A 120 V, 12 A sander motor needs a housing for its switch and wiring, mounted on the motor's round frame of 70 mm radius. Coordinates from the motor axis: x along it from the middle of the housing's length, y to the rear, z outward, leaning 40 degrees forward of upright.

- Two M4 threads in a flat at z = 68, at x = ±25, y = 32. A third M4 in a boss that faces forward at x = 0, y = -65.5, z = 40, leaning 3 degrees.
- The switch snaps into a 34 x 20 mm opening in a 3 mm panel. Its bezel is 42 x 26 mm, and it reaches 18 mm below the panel's face.
- Motor terminals stand up to z = 72 at y = -36, an earth screw at x = 28, y = -30, z = 66.
- The cord enters through an M16 gland with a 22 mm nut. It may be pulled with 156 N.
- Fine wood dust, a warm frame, live parts inside. 1,500 a year.

Live parts in wood dust call for an insulating, flame-retardant housing, so I choose ABS V0, injection moulded with 3 mm walls. That is also the panel thickness the switch snaps into.

The top lies at z = 98. The switch then ends at z = 80, 8 mm above the terminals. The walls spread 3 degrees toward the open side for release from the mould, and the rim is cut to the motor's 70 mm radius, so it closes on the frame without a separate base.

A lug at the rear takes two screws. Alone, they would let a 156 N pull on the cord lift the front, so a third screw holds the front wall below the gland. The gland's 16.2 mm hole and this 4.5 mm screw hole lie across the mould's pull. I drill them afterwards and save slides in the tool.

The model, in OpenSCAD:

```openscad
// Switch box. Its rim sits on the motor, whose axis is x.

$fn = 96;

WALL = 3; // mouldings
MOTOR_R = 70;
BOX_TOP = 98;
BOX_RIM = 21;
BOX_DRAFT = 3;
BOX_L = 94;
BOX_FRONT = -65.5;
BOX_BACK = 21;
BOX_SEAT = 68;
BOX_LUG = [70, 20];
BOX_LUG_Y = 30;
BOX_SCREWS = [[-25, 32], [25, 32]];
BOX_FRONT_SCREW_Z = 40; // holds the box down against a pull on the cord
SWITCH_Y = -8;
SWITCH_CUT = [34, 20];
GLAND_Z = 72;
GLAND_HOLE = 16.2;

drilled = true;
eps = 0.01;

// A ball with true poles, so that a hull of balls keeps its full height.
module ball(r) {
    rotate_extrude()
        intersection() {
            circle(r);
            translate([0, -r]) square([r, 2 * r]);
        }
}

module box_body(inset = 0, rim = BOX_RIM) {
    r = 5 - inset;
    top = BOX_TOP - inset;
    size = [BOX_L, BOX_BACK - BOX_FRONT] - 1.9 * inset * [1, 1]; // at the top

    translate([0, (BOX_FRONT + BOX_BACK) / 2, 0])
        intersection() {
            hull()
                for (z = [rim - r, top - r], sx = [-1, 1], sy = [-1, 1]) {
                    spread = (top - z) * tan(BOX_DRAFT) - r / cos(BOX_DRAFT);
                    translate([sx * (size[0] / 2 + spread), sy * (size[1] / 2 + spread), z])
                        ball(r);
                }
            // the rim is cut off flat
            translate([-BOX_L, -BOX_L, rim])
                cube([2 * BOX_L, 2 * BOX_L, BOX_TOP]);
        }
}

// A hole square to the drafted front, length / 2 to each side of it.
module front_hole(z, d, length) {
    translate([0, BOX_FRONT - (BOX_TOP - z) * tan(BOX_DRAFT), z])
        rotate([90 - BOX_DRAFT, 0, 0])
            cylinder(h = length, d = d, center = true);
}

module lug() {
    translate([0, BOX_LUG_Y, BOX_SEAT])
        linear_extrude(WALL)
            offset(r = 3) offset(delta = -3)
                square(BOX_LUG, center = true);
}

module motor() {
    rotate([0, 90, 0])
        cylinder(h = 2 * BOX_L, r = MOTOR_R, center = true, $fn = 360);
}

module switch() {
    translate([0, SWITCH_Y, BOX_TOP])
        cube([SWITCH_CUT[0], SWITCH_CUT[1], 4 * WALL], center = true);
}

module screws() {
    for (p = BOX_SCREWS)
        translate([p[0], p[1], BOX_SEAT])
            cylinder(h = 10, d = 4.5, center = true);
}

difference() {
    union() {
        box_body();
        lug();
    }
    box_body(WALL, BOX_RIM - eps);
    motor();
    switch();
    screws();
    if (drilled) {
        front_hole(GLAND_Z, GLAND_HOLE, 10);
        front_hole(BOX_FRONT_SCREW_Z, 4.5, 10);
    }
}
```
